Operators open and shut a globe valve with this wheel, often with wet or gloved hands. Heights are from the underside of its hub.

- Stem: a 9.9 mm square, 13 high, standing on a shoulder at height 0. Above it an M8 end reaches height 27, for a nut and a 16 mm washer.
- Neighbouring valves stand at 160 mm centres, with at least 30 mm of finger room between wheels.
- Closing takes about 12.8 N m and should need no more than 250 N in total at the rim.
- Crews lean on it: 400 N of turning force at the rim must do no harm.
- Damp boiler houses.
- 5,000 a year, from an iron foundry with a machine shop.

Two limits fix the diameter. At 100 mm, 12.8 N m takes 256 N, and at 140 mm only 20 mm is left between neighbours. At 120 mm it takes 213 N and leaves 40 mm.

The wheel is grey iron, sand cast and painted. The hub is faced and drilled, then a 10 mm square is broached through it. The hub is 14 mm high, 1 more than the stem's square, so the nut clamps it.

Three spokes, 18 x 8 mm, rise from hub to rim. The rim's top is at 27.5 mm, just above the stem's end, so the thread doesn't stand proud of the wheel. Shared evenly, 400 N of turning force gives each spoke at most 8 N m, or about 20 MPa.

Nine shallow scallops give a gloved hand its grip, and the rim's outer and inner edges are rounded. The rim is 15 mm high and hollow underneath, which saves iron and keeps its walls near those of the spokes. The hollow's two lower edges are rounded to 1 mm, because fingertips curl under the rim and a sharp cast edge would bite into them on a hard pull.

The part in FreeCAD (millimetres):

```python
"""Handwheel."""

import math
import FreeCAD as App
import Part
from FreeCAD import Vector

DRAFT = 1.2
POCKET_DRAFT = 2
STOCK = 2
SPOT_D = 22
SQUARE = 10
WHEEL_D = 120
RIM_Z = 12.5
RIM_H = 15
RIM_EDGE = 4
HUB_D = 26
SCALLOPS, SCALLOP_R, SCALLOP_DEPTH, SPOKES, SPOKE_W, SPOKE_RISE = 9, 12, 3, 3, 18, 16.5
SCALLOP_BLEND = 8
HOLLOW_EDGE = 1  # fingertips curl under the rim here
SPOKE_FROM, SPOKE_TO, RIM_BORE, HOLLOW_R, HOLLOW_W, HOLLOW_H, HUB_H, SPOKE_T, PILOT_D = 9, 44, 82, 49, 7, 9.5, 14, 8, 10.2


def slope(degrees):
    return math.tan(math.radians(degrees))


def spoke():
    """One dished spoke along X."""
    run = Vector(SPOKE_TO - SPOKE_FROM, 0, SPOKE_RISE)
    corner = SPOKE_T / 2 - 0.2
    y, z = SPOKE_W / 2 - corner, SPOKE_T / 2 - corner
    middle = SPOKE_T / 2
    core = Part.makePolygon([
        Vector(SPOKE_FROM, -y, middle - z),
        Vector(SPOKE_FROM, y, middle - z),
        Vector(SPOKE_FROM, y, middle + z),
        Vector(SPOKE_FROM, -y, middle + z),
        Vector(SPOKE_FROM, -y, middle - z),
    ])
    section = core.makeOffset2D(corner).Wires[0]
    return Part.Face(section).extrude(run)


def turn(degrees, x, y, z):
    """The point (x, y, z) turned about the wheel's axis."""
    c, s = math.cos(math.radians(degrees)), math.sin(math.radians(degrees))
    return Vector(x * c - y * s, x * s + y * c, z)


def rim_outline(z):
    """The scalloped outline at height z, full size at the top of the rim."""
    inset = (RIM_Z + RIM_H - z) * slope(DRAFT)
    outer = WHEEL_D / 2 - inset
    scallop = SCALLOP_R + inset
    blend = SCALLOP_BLEND - inset

    # centres of the scallop (on X) and of the blend beside it
    scallop_x = WHEEL_D / 2 + SCALLOP_R - SCALLOP_DEPTH
    blend_at = WHEEL_D / 2 - SCALLOP_BLEND
    reach = SCALLOP_R + SCALLOP_BLEND
    beta = math.acos((blend_at**2 + scallop_x**2 - reach**2) / (2 * blend_at * scallop_x))
    gamma = math.asin(blend_at * math.sin(beta) / reach)
    middle = (beta - gamma) / 2

    crest_x, crest_y = outer * math.cos(beta), outer * math.sin(beta)
    mid_x = blend_at * math.cos(beta) + blend * math.cos(middle)
    mid_y = blend_at * math.sin(beta) + blend * math.sin(middle)
    foot_x, foot_y = scallop_x - scallop * math.cos(gamma), scallop * math.sin(gamma)

    pitch = 360 / SCALLOPS
    edges = []
    for i in range(SCALLOPS):
        a = i * pitch
        crest_1, crest_2 = turn(a, crest_x, -crest_y, z), turn(a, crest_x, crest_y, z)
        foot_1, foot_2 = turn(a, foot_x, -foot_y, z), turn(a, foot_x, foot_y, z)
        edges += [
            Part.Arc(crest_1, turn(a, mid_x, -mid_y, z), foot_1).toShape(),
            Part.Arc(foot_1, turn(a, scallop_x - scallop, 0, z), foot_2).toShape(),
            Part.Arc(foot_2, turn(a, mid_x, mid_y, z), crest_2).toShape(),
            Part.Arc(crest_2, turn(a + pitch / 2, outer, 0, z), turn(a + pitch, crest_x, -crest_y, z)).toShape(),
        ]
    return Part.Wire(edges)


def is_spoke_joint(edge):
    """True for the curves where the spokes meet the hub and the rim's bore."""
    centre = edge.CenterOfMass
    return (
        math.hypot(centre.x, centre.y) < HOLLOW_R - HOLLOW_W / 2
        and not isinstance(edge.Curve, (Part.Line, Part.Circle))
    )


def is_hollow_mouth(edge):
    """True for the two circles where the hollow opens in the rim's underside."""
    return (
        abs(edge.CenterOfMass.z - RIM_Z) < 0.01
        and isinstance(edge.Curve, Part.Circle)
        and abs(edge.Curve.Radius - HOLLOW_R) < HOLLOW_W / 2 + 0.1
    )


def wheel_outside():
    rim = Part.makeLoft([rim_outline(RIM_Z), rim_outline(RIM_Z + RIM_H)], True, True)
    bore = Part.makeCone(
        RIM_BORE / 2 + RIM_H * slope(POCKET_DRAFT), RIM_BORE / 2, RIM_H, Vector(0, 0, RIM_Z)
    )
    wheel = rim.cut(bore)
    top = max(wheel.Faces, key=lambda face: face.CenterOfMass.z)
    wheel = wheel.makeFillet(RIM_EDGE, top.Edges)
    bottom = min(wheel.Faces, key=lambda face: face.CenterOfMass.z)
    wheel = wheel.makeFillet(1.5, bottom.Edges)

    hub = Part.makeCone(HUB_D / 2 - 0.5, HUB_D / 2 + 2.5, HUB_H + 2 * STOCK, Vector(0, 0, -STOCK))
    wheel = wheel.fuse(hub)
    for i in range(SPOKES):
        wheel = wheel.fuse(spoke().rotated(Vector(0, 0, 0), Vector(0, 0, 1), i * 360 / SPOKES))
    wheel = wheel.makeFillet(2.5, [edge for edge in wheel.Edges if is_spoke_joint(edge)])

    inner, outer = HOLLOW_R - HOLLOW_W / 2, HOLLOW_R + HOLLOW_W / 2
    narrowing = HOLLOW_H * slope(2 * POCKET_DRAFT)
    hollow = Part.makeCone(outer, outer - narrowing, HOLLOW_H, Vector(0, 0, RIM_Z)).cut(
        Part.makeCone(inner, inner + narrowing, HOLLOW_H, Vector(0, 0, RIM_Z))
    )
    roof = max(hollow.Faces, key=lambda face: face.CenterOfMass.z)
    hollow = hollow.makeFillet(2.5, roof.Edges)
    wheel = wheel.cut(hollow)
    return wheel.makeFillet(HOLLOW_EDGE, [edge for edge in wheel.Edges if is_hollow_mouth(edge)])


stock = Part.makeCylinder(HUB_D, STOCK, Vector(0, 0, -STOCK))
spot = Part.makeCylinder(SPOT_D / 2, STOCK, Vector(0, 0, HUB_H))
# the pilot's seam is turned into a corner of the square
pilot = Part.makeCylinder(PILOT_D / 2, HUB_H + STOCK).rotated(Vector(0, 0, 0), Vector(0, 0, 1), 45)
square = Part.makeBox(SQUARE, SQUARE, HUB_H, Vector(-SQUARE / 2, -SQUARE / 2, 0))

result = wheel_outside().cut(stock).cut(spot).cut(pilot).cut(square)
Part.show(result)
```
